Two push keys on a lab instrument set its speed. Each works a tactile switch on a circuit board and must keep splashes and ethanol out.

Heights are from the board's face, on the switch's axis:
- Switch: body 5.2 x 5.2 x 0.9 mm, tags 6.6 mm over their ends and 4.3 mm over their outer sides. Its 2 mm button tops out at 1.5 mm, moves 0.25 mm and clicks at 1.6 N.
- Front panel: its back is at 2.95 mm and its face at 4.65 mm, with a 6.8 mm hole.
- The other key is 9.5 mm away; the display glass begins 4.8 mm from the axis.
- A gloved fingertip must find the key.
- Needed: 60,000 a year.

Sealing and springing back can be one piece of rubber, so I make the key as a boot in compression-moulded silicone. Its skirt stands on the board round the switch. It is 3.3 mm high in a 2.95 mm gap, so the panel squeezes it by 0.35 mm and closes the hole to splashes.

The skirt is 9.4 mm outside, which leaves 0.1 mm to the next key and to the glass, and 7.9 mm inside, which just clears the corners of the switch's tags.

The button is 6.6 mm across, 0.1 mm clear of its hole all round, and its crown stands 1.15 mm above the panel. Only the dome, about 0.6 mm thick, and a 2 mm post beneath it move. The post rests on the switch's button, so none of the short travel is lost.

The model, in CadQuery:

```python
"""Key. A rubber boot: its skirt is squeezed between board and bezel (the front panel), and its thin dome carries the post that works the switch.
The origin is on the switch's axis at the panel's back, 2.95 mm above the board's face; z points out of the panel."""

import math

import cadquery as cq

BEZEL_Z = -1.75
KEY_D = 6.6
KEY_SQUEEZE = 0.35
TACT_H = 1.5
BOARD_T = 1.2
BOARD_Z = -5.9

r, board = KEY_D / 2, BOARD_Z + BOARD_T - BEZEL_Z
dome_r = (r**2 + 1) / 2  # the dome rises 1 mm over the radius r
dome_mid = (r / 2, 2.85 - dome_r + math.sqrt(dome_r**2 - (r / 2) ** 2))

result = (
    cq.Workplane("XZ")
    .moveTo(0, 2.85)
    .threePointArc(dome_mid, (r, 1.85))
    .lineTo(r, -0.1)
    .lineTo(4.1, KEY_SQUEEZE)
    .lineTo(4.7, KEY_SQUEEZE)
    .lineTo(4.7, board)
    .lineTo(3.95, board)
    .lineTo(3.95, -0.9)
    .lineTo(r - 0.6, -0.9)
    .lineTo(r - 0.6, 1.6)
    .lineTo(1, 2.15)
    .lineTo(1, board + TACT_H)
    .lineTo(0, board + TACT_H)
    .close()
    .revolve(360, (0, 0, 0), (0, 1, 0))
)
```
